- Shuts a service opening in the underside of a belt housing on a motion platform's leg. Behind it is the screw that holds a pulley on the motor shaft.
- Datum: the opening's axis.
- The opening is 40 mm across, at the bottom of a round recess 63 mm across and 3.04 mm deep.
- The ledge between them is aluminium, about 12 mm thick, and can be drilled.
- Nothing may stand out of the underside, fixings included.
- Keeps out dust; carries no load.
- Removed only to change a motor, by a technician with hand tools.
- Six per machine, 360 a year.

This is a flat disc, so it is laser-cut from 5052 sheet and anodised; nothing needs forming or milling to thickness. Sheet of 3.04 mm fills the recess exactly and finishes flush.

At 62 mm across it has 0.5 mm of room all round, so it goes in and comes out by hand.

Two countersunk M4 screws keep the fixings flush as well. Their cones are 2.2 mm deep, which leaves 0.8 mm of straight hole beneath. A 2 mm sheet would be thinner than the cone. The screws sit 25.5 mm from the axis, near the middle of the ledge between the 40 mm opening and the 63 mm recess.

Two are enough, because the ledge supports the disc all round and no load acts on it.

The part in CadQuery (millimetres):

```python
"""Access cover, drawn upside down about the opening's axis: z = 0 lies on the ledge, and the countersunk face is the underside.
With it off, the end screw is taken out and the motor drawn from its pulley."""

import cadquery as cq

CLEAR = {3: 3.4, 4: 4.5, 5: 5.5, 6: 6.6, 8: 9, 10: 11}
COUNTERSINK = {size: (2.24 * size - CLEAR[size]) / 2 for size in (4, 5, 6)}  # depth of the cone for ISO 10642
ACCESS_D = 62
ACCESS_T = 3.04
ACCESS_SCREW_Y = 25.5

cover = (
    cq.Workplane("XY")
    .circle(ACCESS_D / 2)
    .extrude(ACCESS_T)
    .faces(">Z")
    .workplane(origin=(0, 0, ACCESS_T))
    .pushPoints([(0, -ACCESS_SCREW_Y), (0, ACCESS_SCREW_Y)])
    .cskHole(CLEAR[4], CLEAR[4] + 2 * COUNTERSINK[4], 90)
)

result = cover
```
